- Closes the boss of a window operator's zinc housing, guides the worm's spindle and takes its outward thrust.
- Datum: the face towards the worm.
- Worm: hardened steel; a 12 mm collar bears on the datum face. The 7.95 mm spindle runs out through the part, at full diameter from 2 mm on.
- Housing: tapped M16 × 1, with its rim 10 mm from the datum. The rim is soft enough to be staked.
- Crank hub: turns from 10.5 mm on.
- Thrust: 1,530 N when the sash is pulled shut.
- At assembly it must set the worm's end play to about 0.08 mm and then never move.
- Greased once. Quantity: 50,000 a year.

The thread does the adjusting: screwed home and turned back 30°, the 1 mm pitch gives 0.083 mm of end play. A slot 2 mm wide and 1.5 mm deep takes the driver. The housing's rim is then staked into the slot's ends, so the setting stays.

Hardened steel runs well on greased brass, and C360 turns quickly from bar. The thrust face works between 8.8 and 12 mm diameter: 1,530 N / 52 mm² = 29 MPa.

At 9.8 mm long the plug sits 0.2 mm below the rim, clear of the crank, and gives the 8 mm bore most of that length as bearing. Thrust face, bore and thread are turned in one chucking, because the thread alone centres the bore. A 0.4 mm countersink at the inner end clears the corner by the collar, and 0.6 mm chamfers start the thread.

The model, in CadQuery:

```python
"""Bearing plug."""

import cadquery as cq

SPINDLE_BORE = 8
LEAD_IN = 0.4
PLUG_D = 16
PLUG_L = 9.8
PLUG_CHAMFER = 0.6
PLUG_SLOT_W = 2
PLUG_SLOT_DEPTH = 1.5

plug = (
    cq.Workplane("XY")
    .circle(PLUG_D / 2)
    .extrude(PLUG_L)
    .edges("%CIRCLE")
    .chamfer(PLUG_CHAMFER)
    .faces("<Z")
    .workplane(origin=(0, 0, 0))
    .cskHole(SPINDLE_BORE, SPINDLE_BORE + 2 * LEAD_IN, 90)
)

# takes the driver, then the stakes
slot = (
    cq.Workplane("XY", origin=(0, 0, PLUG_L))
    .rect(2 * PLUG_D, PLUG_SLOT_W)
    .extrude(-PLUG_SLOT_DEPTH)
)

result = plug.cut(slot)
```
